- Closes the rear of a 380 V rotary switch. Datum: shaft axis, and the front face that meets the last deck (39 mm across).
- Shaft: a 9.2 mm plastic journal enters 1.45 mm. Behind it sits a clip, 9 mm across and 0.7 thick; the 5 mm square shaft ends 4.5 mm behind the face.
- The clip passes on a 50 N push from the knob.
- Two M3 tie screws, 15.3 mm either side of the axis, end 6.5 mm behind the face. Their nuts (5.5 across flats, 2.4 thick) must not turn.
- The screws are earthed. The deck has a nest round each, 5.2 mm across and 4.8 deep, with live strip 1.1 mm from its edge; creepage 6.3 mm.
- A sliding rail, 2.5 mm thick, reaches about 1 mm past the face, below the axis, between 6.5 and 17.2 mm from it.
- Depth available: 16 mm. Arcs occur next to it.
- 100,000 a year.

The cover must insulate, guide and clamp at once, beside arcing contacts. I mould it in flame-retardant PA6-GF30 V0, drawn along the shaft.

- Collars 5 mm across and 4.5 mm long enter the deck's nests. Creepage is 1.1 + 4.5 + 0.8 = 6.4 mm, so little margin is left for play.
- The bearing is 9.5 mm across and 2.35 mm deep, then steps down to 7.6 mm. The clip lands on that step with about 16 mm²: 50 / 16 = 3 MPa. A closed end covers the shaft.
- Grooves 1.1 mm deep, above and below, take the rail whichever way round the cover goes on, and leave 1.2 mm of the 2.3 mm floor.
- Hexagons 5.55 mm across flats, open to the rear, hold the nuts while the screws are driven from the front.

The rest is a hollow shell, 38.5 mm across and 9 mm long, with a 1.8 mm wall. Its rim has two notches, 10.5 mm wide.

The part in build123d (millimetres):

```python
"""Rear cover. Its face, z = 0, closes the last deck; the shaft's clip is shut in between the plastic journal and a step in the bearing."""

from math import radians, tan
from build123d import *

DRAFT = 0.7
GUIDE_DRAFT = 0.5
RUN, PLAY, SLIP, SNUG = 0.3, 0.2, 0.1, 0.05  # clearances: running, nesting, on a steel part, and on the nuts
ROUND = 0.4  # moulded corners
GROOVE_W = 0.75
SHAFT_TAIL = 2.25
JOURNAL_D = 9.2
JOURNAL_L = 1.5
BEARING_D = JOURNAL_D + RUN
END_D = 38.5
REAR_L, NOTCH_W, NOTCH_DEPTH = 9, 10.5, 2.3
REAR_WALL, REAR_FLOOR, REAR_POCKET = 1.8, 2.3, 7.6
TIE_X = 15.3
TIE_HOLE = 3.3
TIE_BOSS = 8.4
COLLAR_D, COLLAR_L = 5, 4.5
NUT_AF, NUT_H = 5.5, 2.4
GUIDE_FROM, GUIDE_TO, GUIDE_DEPTH = 6.1, 17.5, 1.1  # grooves in the front face, for the sliding rail
FOLLOWER_T = 2.5
TIES = [(TIE_X, 0), (-TIE_X, 0)]
UP = (Align.CENTER, Align.CENTER, Align.MIN)
DOWN = (Align.CENTER, Align.CENTER, Align.MAX)


def drafted(sketch, height, angle=DRAFT):
    """A level sketch extruded up or down, its sides leaning in."""
    prisms = [Solid.extrude(face, (0, 0, height)) for face in sketch.faces()]
    foot = Plane(sketch.faces()[0].center(), z_dir=(0, 0, height))
    return [prism.draft([f for f in prism.faces() if abs(f.normal_at().Z) < 0.5], foot, angle) for prism in prisms]


def pin(d, z, height, angle=DRAFT):
    """A drafted round that is d across at z."""
    return Solid.make_cone(d / 2, d / 2 - abs(height) * tan(radians(angle)), abs(height), Plane((0, 0, z), z_dir=(0, 0, height)))


def guide_grooves(face, depth):
    """One above the axis and one below; the rail runs in whichever is the lower."""
    with BuildSketch(Plane.XY.offset(face)) as grooves:
        with GridLocations(0, GUIDE_FROM + GUIDE_TO, 1, 2):
            Rectangle(FOLLOWER_T + PLAY, GUIDE_TO - GUIDE_FROM)
    return drafted(grooves.sketch, depth, GUIDE_DRAFT)


bearing = JOURNAL_L + GROOVE_W + SLIP
pocket = bearing + SHAFT_TAIL + PLAY
with BuildSketch() as bosses:  # each holds a nut in a hexagon
    with Locations(TIES):
        Circle(TIE_BOSS / 2)
    Circle((END_D - REAR_WALL) / 2, mode=Mode.INTERSECT)
with BuildSketch(Plane.XY.offset(-REAR_FLOOR)) as nut:
    RegularPolygon((NUT_AF + SNUG) / 2, 6, major_radius=False, rotation=30)
with BuildPart() as cover:
    add(pin(END_D, 0, -REAR_L))
    add(pin(END_D - 2 * REAR_WALL, -REAR_L, REAR_L - REAR_FLOOR), mode=Mode.SUBTRACT)  # hollow
    add(pin(BEARING_D + 2 * REAR_WALL, 0, -pocket - REAR_WALL))
    fillet(cover.edges().filter_by_position(Axis.Z, -REAR_FLOOR - SLIP, -REAR_FLOOR + SLIP), 2 * ROUND)
    add(drafted(bosses.sketch, -REAR_FLOOR - NUT_H - RUN))
    with Locations((0, 0, -REAR_L)):
        Box(END_D, NOTCH_W, NOTCH_DEPTH, align=UP, mode=Mode.SUBTRACT)
    Cylinder(BEARING_D / 2, bearing, align=DOWN, mode=Mode.SUBTRACT)
    Cylinder(REAR_POCKET / 2, pocket, align=DOWN, mode=Mode.SUBTRACT)
    add(guide_grooves(0, -GUIDE_DEPTH), mode=Mode.SUBTRACT)
    with Locations(TIES):
        add(pin(COLLAR_D, 0, COLLAR_L))
        add([pin(TIE_HOLE, COLLAR_L, -COLLAR_L - REAR_L, -GUIDE_DRAFT), *drafted(nut.sketch, -REAR_L, -GUIDE_DRAFT)], mode=Mode.SUBTRACT)

result = cover.part
```
